A servo's splined shaft has to turn a sheet-metal bracket arm 20 mm wide. This part joins them. Heights run from the face on which the arm lies, towards the servo.

- Torque: 2.75 N m at stall, reversing, with no play
- Shaft: plated steel 25-tooth spline, Ø5.8 over Ø5.2 with its plating, beginning at 1.4 mm; ahead of it a plain Ø5 nose that ends at 1.0 mm; M3 thread in its centre
- An M3 screw from the arm's side holds the part on; its head is Ø5.7 and passes through a Ø6.5 hole in the arm
- Arm: four M2.5 screws on a 14 mm circle, with no room for nuts
- Servo case: boss at 5.8 mm. A fixed bracket at 4.6 mm comes to 9.5 mm from the axis.
- Removable by the user; used outdoors
- Made 50,000 times a year

Everything here is round except the spline, so the disc is turned from 6061-T6 and its socket broached.

**Spline.** 2.75 N m at a mean radius of 2.75 mm is 1,000 N. Over 25 flanks, 0.275 high outside the 5.25 bore and about 2.8 long, that is some 52 MPa, which this alloy bears. The socket is 0.01 mm tight all round, so reversing loads find no play. A coned mouth starts it on the shaft.

**Floor.** 1 mm of metal stays between the shaft's nose and the arm. The M3 screw passes through a 3.2 hole and clamps on it.

**Plate.** Ø20, as wide as the arm, and 2.5 thick, which gives the M2.5 screws one diameter of thread. Each takes 98 N at stall.

**Hub.** Ø9 and 2 high, it lengthens the socket. The total of 4.5 mm leaves 1.3 mm to the boss.

The model, in CadQuery:

```python
"""Drive disc."""

from math import cos, pi, sin
import cadquery as cq

SPLINE_TEETH, SPLINE_D, SPLINE_ROOT_D, SPLINE_LAND = 25, 5.8, 5.2, 0.1  # the standard 25T servo spline
DISC_D = 20
HUB_D = 9
DRIVE_DISC_T = 2.5
DRIVE_HUB_H = 2
HOLE_CIRCLE, DISC_THREAD_D, DISC_EDGE = 14, 2.5, 0.2
SOCKET_D, SOCKET_MOUTH_D, SOCKET_FLOOR, SOCKET_CHIP_ROOM, DISC_HOLE_D = 5.25, 5.9, 1, 0.3, 3.2
SPLINE_GRIP = 0.01  # the socket is this much tight all round on the plated spline


def level(z):
    return cq.Workplane("XY", origin=(0, 0, z))


def polar(radius, angle):
    return radius * cos(angle), radius * sin(angle)


def spline_points(grip=0):
    """Corners of the 25T serration; grip narrows it all round."""
    tip, root, pitch = SPLINE_D / 2 - grip, SPLINE_ROOT_D / 2 - grip, 2 * pi / SPLINE_TEETH
    tooth = [(tip, -SPLINE_LAND / 2 / tip), (tip, SPLINE_LAND / 2 / tip), (root, (pitch - SPLINE_LAND / root) / 2), (root, (pitch + SPLINE_LAND / root) / 2)]
    return [polar(radius, k * pitch + angle) for k in range(SPLINE_TEETH) for radius, angle in tooth]


def spline(z, grip=0):
    return level(z).polyline(spline_points(grip)).close()


def turned(*points):
    """Solid turned about the Z axis from (diameter, height) pairs."""
    return cq.Workplane("XZ").polyline([(d / 2, z) for d, z in points]).close().revolve(360, (0, 0, 0), (0, 1, 0))


def disc(thickness, hub_h):
    """A disc with its hub up and four M2.5 holes; z = 0 is the face that the bracket lies on."""
    top = thickness + hub_h
    body = turned((0, 0), (DISC_D, 0), (DISC_D, thickness - DISC_EDGE), (DISC_D - 2 * DISC_EDGE, thickness), (HUB_D, thickness),
                  (HUB_D, top - DISC_EDGE), (HUB_D - 2 * DISC_EDGE, top), (0, top))
    holes = level(0).polarArray(HOLE_CIRCLE / 2, 0, 360, 4).circle(DISC_THREAD_D / 2).extrude(thickness)
    return body.cut(holes)


height = DRIVE_DISC_T + DRIVE_HUB_H
result = (
    disc(DRIVE_DISC_T, DRIVE_HUB_H)
    .cut(level(0).circle(DISC_HOLE_D / 2).extrude(height))
    .cut(level(SOCKET_FLOOR).circle(SOCKET_D / 2).extrude(height))
    .cut(spline(SOCKET_FLOOR + SOCKET_CHIP_ROOM, SPLINE_GRIP).extrude(height))
    .cut(turned((0, height - SOCKET_MOUTH_D / 2), (SOCKET_MOUTH_D, height), (0, height)))
)
```
